Four uprights carry the load deck of a 100 kg delivery robot above its base. Design the upright.

It stands on the middle of a mild steel foot plate, 64 × 30 × 6 mm, which has an 8 mm drain hole at its centre. Measured from the top of that plate, the underside of the deck frame is 180 mm up; the frame there is a steel rail 20 mm wide. A cable bar with a 14 × 4 mm end butts against one side at 142 to 146 mm, its 14 mm side level. On the front pair, a 3 mm thick brace runs down the top 53 mm of one face.

Loads on the worst one: 400 N down, 60 N sideways at the top, and 40 N·m of bending that the brace brings in from a mast. All joints are permanent. The finished frame is coated. Make 2,400 a year.

Bending decides here, not the 400 N. The moment is 40 N·m from the brace plus 60 N × 0.18 m = 11 N·m from the sideways force.

I take square steel tube, 20 × 20 × 2 mm in S235, sawn square to 180 mm. Its section modulus is about 725 mm³, so the bending stress is 51,000/725 = 70 MPa against a yield of 235. The rest is reserve for sills.

Square tube beats round because three neighbours need flats. It matches the 20 mm rail above, so weld can run along the edges. With 3 mm corner radii, each side keeps a flat 14 mm wide, which is just the cable bar's end, and the brace stands on it without being coped. The tube's open lower end lies over the drain hole, so the inside can vent and drain when the frame is washed and coated. There are no holes or bends: the saw does all the work.

CAD program (CadQuery, mm):

```python
"""Post, drawn lying along x about its middle. It stands upright in the robot, either end down, so the foot plate's top is at x = -90 or 90."""

import cadquery as cq

DECK_Z = 315
THICK = 4
SHEET = 2
BASE_Z = 100
FLOOR_Z = BASE_Z + THICK
MAT_T = 3
FRAME_TOP = DECK_Z - MAT_T - SHEET
TUBE, TUBE_WALL, TUBE_R = 20, 2, 3
FOOT_T = 6
POST_L = FRAME_TOP - TUBE - FLOOR_Z - FOOT_T
length = POST_L

bore = (
    cq.Workplane("XY")
    .box(length, TUBE - 2 * TUBE_WALL, TUBE - 2 * TUBE_WALL)
    .edges("|X")
    .fillet(TUBE_R - TUBE_WALL)
)

tube = (
    cq.Workplane("XY")
    .box(length, TUBE, TUBE)
    .edges("|X")
    .fillet(TUBE_R)
    .cut(bore)
)

result = tube
```
